One arm carries one motor of a quadcopter and is clamped between two plates at the frame's centre. Datum: the motor's axis, x outward along the arm, y to its left.

- Motor on top: M3 screws on a 16 or 19 mm circle, at 45° to the arm. Its shaft clip, 7 mm across, stands 2 mm proud of its base.
- Clamp screws, M3, at x = -82.5 and -100.5, y = 0. The arm is lowered over them.
- The frame's centre is at (-112.4, -4.9), with its own axes turned by -33.8°. Neighbouring arms begin at those axes. A cross-shaped key sits on the centre: limbs 4 mm wide, 12 mm long overall on the frame's x and 16 mm on its y, corners rounded by 1.7 mm.
- A post 6 mm across stands at (-85.7, 13.4). The arm must slide out past it.
- Load: 16 N upward at the motor.
- Crashes are frequent, so arms are spares too.
- 10,000 a year of this hand.

Bending rules the shape. The moment grows to 16 x 82.5 = 1,320 N mm at the outer clamp screw, where the hole also weakens the arm. I widen it to 17 mm there. At 5.5 mm thick, the 13.8 mm of net width sees 19 MPa, and phenolic laminate bears roughly 100 MPa. It is cheap to rout, which suits a part that will be broken.

Further out the load falls, so the arm narrows to about 10 mm before it spreads into the motor pad. Overlapping 3.2 mm holes on both circles form four short slots. A blind recess, 8 mm across and 3 mm deep, clears the shaft clip and gives the arm an upper side.

The root stops 0.05 mm short of the frame's axes and of the key, so the roots lock each other. It stays within 9 mm of the arm's axis on the post's side and slides out freely. The clamp holes have 0.3 mm lead-ins from below.

The model, in build123d:

```python
"""Right arm. Front right and rear left."""

import math
from build123d import *

ARM_T = 5.5
EDGE_BREAK = 0.2
MOUTH = 0.3  # lead-in of the clamp's holes, on the underside, where the screws enter
WHEELBASE = 225
MOTOR_ANGLE = 36.3
ARM_ANGLE = 33.8
MOTOR_X = WHEELBASE / 2 * math.cos(math.radians(MOTOR_ANGLE))
MOTOR_Y = WHEELBASE / 2 * math.sin(math.radians(MOTOR_ANGLE))
ARM_AXES = Plane((MOTOR_X, MOTOR_Y, 0)).rotated((0, 0, ARM_ANGLE))
ARM_BOLTS = [(-82.5, 0), (-100.5, 0)]
M3_CLOSE = 3.2
MOTOR_CIRCLES = (16, 19)
RECESS_D = 8
RECESS_DEPTH = 3
TIP_HOLE_D = 5.5
TIP_HOLE_AT = 12
PAD_TIP = (23.3, 0, 6.5)
PAD = [(7.3, 10.7, 3.5), (0.3, 9.4, 20), (-8.2, 12.4, 4)]
SHANK = [(-12.5, 9, 8), (-22.5, 4.9, 22), (-68, 6.2, 100)]
ROOT_SHOULDER = (-83, 8.6, 2.5)
POCKET = (13.8, 11.8, 3)
ROOT_NECK = (9.5, 21, 12)
ROOT_GAP = 0.05
ROOT_ALONG = 16.7
ROOT_ACROSS = 10
KEY_LONG = 8
KEY_SHORT = 6
KEY_HALF_W = 2
KEY_R = 1.7


def flipped(corners, sx=1, sy=1):
    return [(sx * x, sy * y, r) for x, y, r in corners]


def blends(corners):
    """Anticlockwise round an outline, each corner's arc: its start, end, centre and radius (negative if hollow)."""
    if sum(a[0] * b[1] - b[0] * a[1] for a, b in zip(corners, corners[1:] + corners[:1])) < 0:
        corners = corners[::-1]
    points, arcs = [Vector(x, y) for x, y, _ in corners], []
    for k, corner in enumerate(points):
        come, go = (corner - points[k - 1]).normalized(), (points[(k + 1) % len(points)] - corner).normalized()
        turn = math.atan2(come.cross(go).Z, come.dot(go))
        radius = math.copysign(corners[k][2], turn)
        leg = radius * math.tan(turn / 2)
        start = corner - come * leg
        arcs.append((start, corner + go * leg, start + Vector(-come.Y, come.X) * radius, radius))
    return arcs


def rounded(corners, plane=Plane.XY):
    """A sketch of the outline through the corners, each with its radius."""
    arcs = blends(corners)
    with BuildSketch(plane) as sketch:
        with BuildLine():
            for before, (start, end, _, radius) in zip(arcs[-1:] + arcs, arcs):
                Line(before[1], start)
                if radius:
                    RadiusArc(start, end, -radius)
        make_face()
    return sketch.sketch


def pair(x, y):
    return [(x, y), (-x, y)]


def four(x, y):
    return pair(x, y) + pair(x, -y)


def on_arm(x, y, radius):
    """A corner of the frame in the front right arm's own axes."""
    point = ARM_AXES.to_local_coords(Vector(x, y))
    return point.X, point.Y, radius


MOTOR_HOLES = [p for d in MOTOR_CIRCLES for p in four(d / 2 / math.sqrt(2), d / 2 / math.sqrt(2))]


def arm_outline(hand=1):
    side = PAD + SHANK + [ROOT_SHOULDER]
    face = KEY_HALF_W + ROOT_GAP
    root = [ROOT_NECK, (ROOT_GAP, ROOT_ALONG, 1), (ROOT_GAP, KEY_LONG + ROOT_GAP, 0.2), (face, KEY_LONG + ROOT_GAP, KEY_R),
            (face, face, KEY_R), (KEY_SHORT + ROOT_GAP, face, KEY_R), (KEY_SHORT + ROOT_GAP, ROOT_GAP, 0.2),
            (ROOT_ACROSS, ROOT_GAP, 1), POCKET]
    return flipped([PAD_TIP] + side + [on_arm(*c) for c in root] + flipped(side[::-1], sy=-1), sy=hand)


def sheet_edges(part):
    """The edges of both faces: left sharp, they cut wires and fingers."""
    return part.faces().filter_by(Plane.XY).edges()


def from_below(points):
    return Locations(*[Location((x, y, 0), (180, 0, 0)) for x, y in points])


with BuildPart() as arm:
    extrude(rounded(arm_outline()), ARM_T)
    chamfer(sheet_edges(arm), EDGE_BREAK)
    with BuildSketch():
        with Locations(*MOTOR_HOLES):
            Circle(M3_CLOSE / 2)
        with Locations((TIP_HOLE_AT, 0)):
            Circle(TIP_HOLE_D / 2)
    extrude(amount=ARM_T, mode=Mode.SUBTRACT)
    with from_below(ARM_BOLTS):
        CounterSinkHole(M3_CLOSE / 2, M3_CLOSE / 2 + MOUTH, counter_sink_angle=90)
    # room for the clip on the motor's shaft
    with Locations((0, 0, ARM_T)):
        Hole(RECESS_D / 2, RECESS_DEPTH)

result = arm.part
```
